Inside an electric cylinder this part joins the ball nut to the push rod and carries the ram's rings. The nut's flange face is z = 0, with z towards the rod.

The nut body, 24 mm in diameter and 30 mm long, enters the part. Four M4 screws, evenly spaced on a 32 mm circle with one of them in line with the key, come up through the flange and reach 10 mm in. The push rod ends at z = 36, with an M22 x 1 thread up to a shoulder at z = 48 and a 25 mm shank beyond; it must not work loose.

The part runs in a 42 mm bore with two opposite keyways, 6.5 mm wide. It carries a split guide ring 42 x 39 x 10, a split magnet band 41 x 38 x 10 with its middle at z = 6, and a round-ended key 16 x 6 x 5 whose top stands at radius 23. Air from inside the rod must reach the keyway opposite the key. The front stop meets the part at z = 56. Load 1,500 N both ways; 500 a year.

Nearly everything here is round and must be concentric, so I turn it from 6061-T6 bar, then mill the key's seat and drill the holes. The outside is 41 mm, and only the guide ring touches the bore.

A 24 mm bore, 36 mm deep, takes the nut. Then come the M22 x 1 thread and a 25 mm pilot, 8 mm deep, which keeps the rod straight. In tension each M4 screw carries 1,500 / 4 = 375 N.

Magnet groove and guide groove sit towards opposite ends, each 0.2 mm wider than its ring. The key seat lies between them and starts at z = 17, beyond the ends of the screw holes. A 4 mm cross hole at z = 32.5 opens into the space past the nut's end, so the rod can breathe into the free keyway. An M4 thread through the pilot wall takes a set screw that locks the rod.

The part in OpenSCAD (millimetres):

```openscad
// Piston. Its key and set screw face -Y; in the barrel they are turned to the keyway.

$fn = 96;
eps = 0.01;

EDGE = 0.5; // chamfer of edges and lead-ins
PITCH = 0.7; // ISO coarse thread M4
BORE_D = 42;
NUT_D = 24;
NUT_PCD = 32;
PISTON_D = 41;
PISTON_L = 56;
NUT_BORE_L = 36;
NUT_THREAD_L = 11.5;
MAGNET_Z = 1;
MAGNET_W = 10;
MAGNET_ID = 38;
KEY_Z = 25;
KEY_L = 16;
KEY_W = 6;
KEY_H = 5;
KEY_SEAT_R = 18;
WEAR_Z = 36;
WEAR_W = 10;
WEAR_ID = 39;
GROOVE_PLAY = 0.2;
AIR_HOLE_D = 4;
AIR_HOLE_Z = 32.5;
ROD_D = 25;
ROD_THREAD_D = 22;
PILOT_L = 8;

// A place at that distance in front of the axis, facing outward.
module on_front(distance, z, x = 0) {
    translate([x, -distance, z]) rotate([90, 0, 0]) children();
}

// A blind hole is drilled three pitches deeper than its thread.
function core_depth(thread) = thread + 3 * PITCH;

// What drill and tap take out of a face at z = 0.
module tapped_hole(size, thread) {
    core = (size - PITCH) / 2;
    depth = core_depth(thread);
    point = core * tan(20);
    rotate_extrude()
        polygon([
            [0, eps], [0, -depth - point], [core, -depth],
            [core, -thread], [size / 2, -thread], [size / 2, eps]
        ]);
}

module body() {
    r = PISTON_D / 2;
    rotate_extrude()
        polygon([
            [0, 0], [r - EDGE, 0], [r, EDGE],
            [r, PISTON_L - EDGE], [r - EDGE, PISTON_L], [0, PISTON_L]
        ]);
}

module groove(z, width, root) {
    translate([0, 0, z])
        linear_extrude(width + GROOVE_PLAY)
            difference() {
                circle(d = BORE_D);
                circle(d = root);
            }
}

module key_seat() {
    on_front(KEY_SEAT_R, KEY_Z)
        linear_extrude(KEY_H)
            hull()
                for (s = [-1, 1])
                    translate([0, s * (KEY_L - KEY_W) / 2]) circle(d = KEY_W);
}

// A hole from the skin to the axis.
module radial_hole(d, z) {
    on_front(PISTON_D / 2, z)
        translate([0, 0, -PISTON_D / 2])
            cylinder(d = d, h = PISTON_D / 2 + eps);
}

module piston() {
    difference() {
        body();

        groove(MAGNET_Z, MAGNET_W, MAGNET_ID);
        groove(WEAR_Z, WEAR_W, WEAR_ID);

        translate([0, 0, -eps]) cylinder(d = ROD_THREAD_D, h = PISTON_L + 2 * eps);
        translate([0, 0, -eps]) cylinder(d = NUT_D, h = NUT_BORE_L + eps);
        for (a = [0 : 90 : 270])
            rotate([0, 0, a])
                translate([NUT_PCD / 2, 0, 0])
                    rotate([180, 0, 0]) tapped_hole(4, NUT_THREAD_L);

        translate([0, 0, PISTON_L - PILOT_L]) cylinder(d = ROD_D, h = PILOT_L + eps);

        key_seat();
        radial_hole(4, PISTON_L - PILOT_L / 2); // the set screw's thread
        rotate([0, 0, 180]) radial_hole(AIR_HOLE_D, AIR_HOLE_Z); // the push rod breathes into the free keyway
    }
}

piston();
```
